- Closes a hand hole in the sloping back of a robot's turret. Fitters use the hole to lay and tie a cable harness.
- Datum: centre of the hole. The opening is 56 × 104 mm.
- Round it lies a flat-floored recess in the casting, 75 × 139 mm with 10 mm corners and 2 mm deep near its middle. The casting's back falls away with its draft, so the recess is only 0.8 mm deep along one long side and 1.3 mm along the other. The cover should lie level with the casting, within 0.2 mm; screw heads may stand out.
- Four M4 threads in the recess floor, at ±22 across and ±61 along, for button-head screws.
- No load but a knock or a leaning hand.
- Weld spatter and dust outside, IP50.
- Opened only for harness work; 300 a year.

This is a flat lid, so I cut it by laser from DC01 sheet and powder-coat it. 1.9 mm sheet with its coating is 2 mm thick, so it lies level with the casting only near the middle of the recess. At the long sides of the recess as cast it would stand out 1.2 and 0.7 mm, where 0.2 mm is allowed. So I ask the turret's designer to have the casting's back milled flat round the recess, 1.2 mm below its highest line, and the recess floor milled 2 mm below that. The recess is then 2 mm deep on every side, and the cover lies level. The wall there is 12 mm thick, and 9 mm of it is left for the threads. Steel also stands hot spatter, which would mark a plastic lid.

The outline is 72 × 136 mm with 10 mm corners. It leaves 1.5 mm all round, because the sides of the recess are cast, and the cutter that deepens its floor can stop up to 1 mm short of them. The cover laps the opening by 8 mm at the sides and 16 mm at the ends, where the screws are. Their holes are 4.8 mm for M4, so the lid still drops on if the threads sit a little off. Each hole's centre is 7 mm from the end edge.

The model, in OpenSCAD:

```openscad
// Turret cover.

$fn = 96;

eps = 0.01;

// in the turret's sloping back
cover = [72, 136];
corner = 10;
t = 1.9;
spots = [44, 122];  // spacing of the screw holes
hole_d = 4.8;

module grid(w, h) {
    for (i = [-1, 1], j = [-1, 1])
        translate([i * w / 2, j * h / 2])
            children();
}

module oblong(w, h, r) {
    offset(r = r)
        square([w - 2 * r, h - 2 * r], center = true);
}

module turret_cover() {
    difference() {
        linear_extrude(height = t)
            oblong(cover[0], cover[1], corner);

        translate([0, 0, -eps])
            linear_extrude(height = t + 2 * eps)
                grid(spots[0], spots[1])
                    circle(d = hole_d);
    }
}

turret_cover();
```
